We need the finger slide for the on-off switch on a toy's back. It moves 3 mm and carries the switch's lever with it; a child pushes it with about 2 N.

Datum: the centre of the window, on the back's surface. Here y is the sliding direction and z is outward. Sizes are for the off position.
- Window: 7.2 mm wide, from y = -4.5 to 4.5.
- Grooves in the two body halves: z from -4.7 to -3.3, y from -7.9 to 11.6, open toward the middle from x = ±2.6 outward. Below them the gap between the halves is 5.2 mm.
- Switch lever: 2 by 2 mm, centred at y = 5.5, its tip at z = -4.7. The switch's body starts at z = -9. The halves hold it in sockets, whose walls reach up to z = -7.7 under the whole travel and leave a gap of only 2.6 mm between them.

The switch has its own end stops. Quantity: 100,000 a year.

Three jobs stack up in one small ABS moulding: a knob outside, a plate in the grooves and a socket for the lever.

The plate is 10 by 15.7 mm and 1.2 mm thick, which leaves 0.1 mm of play above and below. It covers the window when off, and after 3 mm of travel its rear edge still reaches the window's edge.

The knob is 5.4 by 5.3 mm and stands 1.2 mm proud. It is centred at y = -1.5, so it keeps about 0.35 mm from the window at both ends of travel and the switch's own stops do the stopping. Four shallow grooves give grip. The knob is hollow from below, which leaves walls of 1 to 1.2 mm and avoids a sink mark on top.

Under the plate a 4.8 mm square block, 2.6 mm deep, passes between the halves. Its 2.1 mm square hole takes the lever with 0.05 mm on each side, so little travel is lost. The block ends 1.8 mm above the switch and 0.5 mm above the walls of the switch's sockets, and holds 2.5 mm of the lever. A 3 mm block would clear those walls by only 0.1 mm. That is no more than the plate's play, so under a finger the block would rub on them, and a small moulding error could jam the slide. The lever's tip needs room for the same reason: it stands only 0.1 mm below the plate. The hole therefore runs 0.4 mm on into the plate, which clears the tip by 0.5 mm and leaves 0.8 mm of plate above the hole.

CAD program (CadQuery, mm):

```python
"""Slider."""

import cadquery as cq

DRAFT = 0.7
RIB = 1.2
KNOB_W, KNOB_L, KNOB_TOP, THROW, GRIPS, GRIP_PITCH = 5.4, 5.3, 1.2, 3, 4, 1
SLIDER_W, SLIDER_FROM, SLIDER_TO, SLIDER_TOP, FORK_Y, FORK = 10, -7.5, 8.2, -3.4, 5.5, 4.8
LEVER = 2


def rounded(width, length, r):
    return cq.Sketch().rect(width, length).vertices().fillet(r)


low, foot = -THROW / 2, SLIDER_TOP - RIB

plate = cq.Workplane("XY", origin=(0, SLIDER_FROM, foot)).box(
    SLIDER_W, SLIDER_TO - SLIDER_FROM, RIB, centered=(True, False, False)
)
knob = (
    cq.Workplane("XY", origin=(0, low, SLIDER_TOP))
    .placeSketch(rounded(KNOB_W, KNOB_L, 0.8))
    .extrude(KNOB_TOP - SLIDER_TOP, taper=DRAFT)
    .faces(">Z")
    .edges()
    .fillet(0.5)
)
grips = (
    cq.Workplane("YZ", origin=(-KNOB_W / 2, low, KNOB_TOP + 0.15))
    .rarray(GRIP_PITCH, 1, GRIPS, 1)
    .circle(0.35)
    .extrude(KNOB_W)
)
hollow = (
    cq.Workplane("XY", origin=(0, low, foot))
    .placeSketch(rounded(3, 3.2, 0.4))
    .extrude(KNOB_TOP - RIB - foot, taper=DRAFT)
)

# The block stays 0.5 clear of the walls of the switch's sockets, and its hole as much clear of the lever's tip.
fork = cq.Workplane("XY", origin=(0, FORK_Y, foot - 2.6)).rect(FORK, FORK).extrude(2.6)
hole = cq.Workplane("XY", origin=(0, FORK_Y, foot - 2.6)).rect(LEVER + 0.1, LEVER + 0.1).extrude(3)

result = plate.union(knob).cut(grips).cut(hollow).union(fork).cut(hole)
```
